Closes one end of a submerged motor tube in a pool cleaner, carries the motor and lets its shaft out. Lengths from the tube's end face, outward positive, mm.

- Tube: bore Ø43; gland Ø45.8 from −4.9 to −2.1 for a 42.5 × 2 O-ring, then a 20° lead-in that opens from Ø45.8 to Ø47.3 at the end face; four 3.5 screws on radius 29 at 45°.
- Motor inside: Ø36 × 57, front face at 0, centring boss Ø13 × 2.7, two M3 holes 25 apart for self-sealing screws with a ring under the head, shaft Ø5.
- Two lip seals 5 × 12 × 4, pressed in from the motor's side and true to the motor's boss.
- Propeller hub from +20.
- 0.02 MPa outside: 29 N on the tube's area.
- The motor loses about 10 W; this must reach the water that flows past the outside, with no more than about 10 K along the way.
- Chlorinated water up to 45 °C.
- 100,000 a year.

Ten watts have to leave through this part, which rules out plastic. Die-cast A380 conducts well and suits the volume; a chromate and epoxy coat protects it from chlorine.

A sleeve reaches 26 mm into the tube round the motor, with paste in the gap. Its wall averages 2.4 mm, so the metal's share is 10 · 0.013 / (96 · 0.0003) = 4.5 K.

Seals and shaft must share one axis, so the motor's 13.1 mm seat and the 11.92 mm seal bore are cut in one chucking after casting. Both seals lie against a lip at the outer end, and the nose ends at 13.3 mm, short of the propeller.

The spigot's radius is 21.3 mm at the ring. With the gland that leaves 1.6 mm for a 2 mm cord, a fifth of squeeze. The 3.5 mm flange has four screw holes on the tube's lugs and two for the motor. The cast faces are drafted, the sleeve's inside by 1.9°.

The model, in FreeCAD:

```python
"""End cap. Die-cast. Its sleeve takes the motor's heat, through heat-sink paste, to the face that the pump's stream washes.

Drawn about Z, outward up, with the tube's end face at z = 70.
"""

import math
import FreeCAD as App
import Part
from FreeCAD import Vector

DRAFT = 1
CORE_DRAFT = 0.6  # ribs, bosses and bores
PRESS = 0.08
SMALL_SCREW, SCREW, BIG_SCREW = 2.9, 3.5, 4.2  # ISO 7049 tapping screws
CLEAR = {SMALL_SCREW: 3.2, SCREW: 4, BIG_SCREW: 4.8}
BOSS = {SMALL_SCREW: 6, SCREW: 7, BIG_SCREW: 8.4}
THIN_CORD = 2
SQUEEZE = 0.8
TUBE_R = 25.2
TUBE_BORE_R = 21.5
TUBE_END = 70
LUG_CIRCLE_R = 29
MOTOR_R = 18
MOTOR_PILOT_R = 6.5
MOTOR_PILOT_H = 3  # the seat is cut 0.2 less deep, for the motor's boss, which is 2.7 high
MOTOR_HOLES = 25
SHAFT_D = 5
END_CAP_T, SEAL_X, SEAL_D, SEAL_H, SEAL_LIP = 3.5, 73.5, 12, 4, 1.8
SLEEVE_L, GLAND_LEAD, GLAND_W, CAP_GATE_FLAT = 26, 2.1, 2.8, 25.8


def taper(length, angle=DRAFT):
    return length * math.tan(math.radians(angle))


def outline(points):
    """A polygon in the XZ plane; a third number rounds that corner."""
    corners = [Vector(p[0], 0, p[1]) for p in points]
    spans = []
    for k, p in enumerate(points):
        corner = corners[k]
        if len(p) > 2:
            r = p[2]
            back = (corners[k - 1] - corner).normalize()
            ahead = (corners[(k + 1) % len(corners)] - corner).normalize()
            half = back.getAngle(ahead) / 2
            reach = r / math.tan(half)
            middle = corner + (back + ahead).normalize() * (r / math.sin(half) - r)
            spans.append([corner + back * reach, middle, corner + ahead * reach])
        else:
            spans.append([corner])
    edges = []
    for before, span in zip(spans[-1:] + spans[:-1], spans):
        edges.append(Part.LineSegment(before[-1], span[0]).toShape())
        if len(span) > 1:
            edges.append(Part.Arc(*span).toShape())
    return Part.Face(Part.Wire(edges))


def rectangle(half_x, half_y, z, at=(0, 0)):
    x, y = at
    return Part.makePolygon([
        Vector(x - half_x, y - half_y, z),
        Vector(x + half_x, y - half_y, z),
        Vector(x + half_x, y + half_y, z),
        Vector(x - half_x, y + half_y, z),
        Vector(x - half_x, y - half_y, z),
    ])


def block(half_x, half_y, z0, z1, draft=DRAFT, at=(0, 0)):
    """A drafted block that has these sizes at z0 and shrinks toward z1."""
    less = taper(abs(z1 - z0), draft)
    return Part.makeLoft([rectangle(half_x, half_y, z0, at), rectangle(half_x - less, half_y - less, z1, at)], True, True)


def turned(points):
    """A body of revolution about Z, from (radius, height)."""
    return outline(points).revolve(Vector(0, 0, 0), UP, 360)


def post(tip, way, d, length, draft=CORE_DRAFT):
    """A drafted round that is d across at its tip and grows toward its root."""
    return Part.makeCone(d / 2, d / 2 + taper(length, draft), length, Vector(*tip), way)


def at_lugs(shape):
    """Copies of a shape, drawn on the X axis, at the four lugs."""
    return [shape.rotated(Vector(0, 0, 0), UP, angle) for angle in LUGS]


UP = Vector(0, 0, 1)
DOWN = Vector(0, 0, -1)
LUGS = [45 + 90 * k for k in range(4)]
SPIGOT_GAP = 0.15
GLAND_R = TUBE_BORE_R - SPIGOT_GAP - 0.05 + THIN_CORD * SQUEEZE
SEAL_END = SEAL_X + 2 * SEAL_H
CAP_TOP, SEAL_SEAT_D, PILOT_SEAT_D, SHAFT_HOLE_D = SEAL_END + SEAL_LIP, SEAL_D - PRESS, 2 * MOTOR_PILOT_R + 0.1, SHAFT_D + 1.5


def end_cap_bore():
    """The seats of motor and seals, which are bored in one chucking."""
    pilot_r, seat, step = PILOT_SEAT_D / 2, SEAL_SEAT_D / 2, TUBE_END + MOTOR_PILOT_H - 0.2
    return turned([(0, TUBE_END), (pilot_r + 0.3, TUBE_END), (pilot_r, TUBE_END + 0.3), (pilot_r, step), (seat, step + 1.2), (seat, SEAL_END), (0, SEAL_END)])


bored = True

face, mouth, spigot, shoulder = TUBE_END + END_CAP_T, TUBE_END - SLEEVE_L, TUBE_BORE_R - SPIGOT_GAP, TUBE_END - GLAND_LEAD
band = shoulder - GLAND_W - 1.5

# the disc's seam is turned to +X, where the gate flat removes it
disc = post((0, 0, face), DOWN, 2 * TUBE_R + 2, END_CAP_T, 3).rotated(Vector(0, 0, 0), UP, 180)
lugs = at_lugs(post((LUG_CIRCLE_R, 0, face), DOWN, BOSS[SCREW] + 1.6, END_CAP_T, 3))
sleeve = turned([
    (MOTOR_R - 0.6, TUBE_END + 0.1),
    (MOTOR_R - 0.6, TUBE_END),
    (MOTOR_R + 0.15, TUBE_END, 0.6),
    (MOTOR_R + 0.15 + taper(SLEEVE_L, 1.9), mouth),
    (spigot - 0.65, mouth, 0.6),
    (spigot - 0.22, band - 1),
    (spigot - 0.13, band),
    (spigot, shoulder),
    (GLAND_R - 0.2, shoulder),
    (GLAND_R - 0.08, TUBE_END, 0.6),
    (GLAND_R + 0.6, TUBE_END),
    (GLAND_R + 0.6, TUBE_END + 0.1),
])
seal_boss = turned([(0, face - 1), (SEAL_D / 2 + 3.4, face - 1), (SEAL_D / 2 + 3.4, face), (SEAL_D / 2 + 2.5, face + 0.9), (SEAL_D / 2 + 2.2, CAP_TOP, 1), (0, CAP_TOP)])
part = disc.multiFuse(lugs + [sleeve, seal_boss]).removeSplitter()

part = part.cut(block(1, 8, TUBE_END, face, -2, (CAP_GATE_FLAT + 1, 0)))
part = part.cut(end_cap_bore() if bored else post((0, 0, SEAL_END - 0.3), DOWN, SEAL_SEAT_D - 1.4, SEAL_END - 0.3 - TUBE_END, 3))
part = part.cut(post((0, 0, SEAL_END - 1), UP, SHAFT_HOLE_D, SEAL_LIP + 1, 5))
for hole in at_lugs(post((LUG_CIRCLE_R, 0, face), DOWN, CLEAR[SCREW] - 0.2, END_CAP_T, 5)):
    part = part.cut(hole)
for x in (-MOTOR_HOLES / 2, MOTOR_HOLES / 2):
    part = part.cut(post((x, 0, face), DOWN, 3.2, END_CAP_T, 5))

result = part
Part.show(result)
```
